- End stop inside an electric cylinder, for the case that its control fails.
- Datum: the seat face at the end of the bore. A spigot of 61 mm diameter stands 4 mm out of it.
- Room: a bore of 72 mm outside, and a neck or rod of 55 mm inside.
- The piston's normal travel ends 36.5 mm from the seat. Limit switch and drive need 6 mm of that to stop first.
- The piston must be held at least 14 mm from the seat.
- Load: 13 J of moving energy, with up to 8.0 kN of motor thrust and 1.7 kN of carried weight still pushing.
- It must stay in place without tools and be replaceable.
- 480 a year, indoors, near grease.

Travel less stopping room leaves 36.5 − 6 = 30.5 mm, so the sleeve is 30 mm long. It is turned from polyurethane tube of 55 Shore D, which needs no mould at 480 a year.

Outside it is 69 mm, 1.5 mm clear of the bore all round. The 60 mm hole is stretched over the 61 mm spigot and grips it without glue.

At an assumed 2.1 kN/mm, 13 J alone squeezes it by √(2 × 13 / 2.1 × 10⁶) = 3.5 mm. With peak thrust behind it that becomes about 9 mm, at 19 kN, and with the carried weight as well 10.4 mm, at 22 kN. Both forces are over the 18 kN that the ball screw's bearings are good for, so these are changed after a crash at peak thrust. The material can't shrink, only bulge, and it fills the space between bore and neck after 12.6 mm. The piston would be 14 mm from the seat only after 16 mm. The stiffness is an estimate and needs a press test.

The part in CadQuery (millimetres):

```python
"""Buffer."""

import cadquery as cq

EDGE = 0.5  # lead-in at both ends of the hole
BUFFER_D = 69
BUFFER_BORE = 60
BUFFER_T = 30

result = (
    cq.Workplane("XY")
    .circle(BUFFER_D / 2)
    .circle(BUFFER_BORE / 2)
    .extrude(BUFFER_T)
    .faces("|Z")
    .edges(cq.selectors.RadiusNthSelector(0))
    .chamfer(EDGE)
)
```
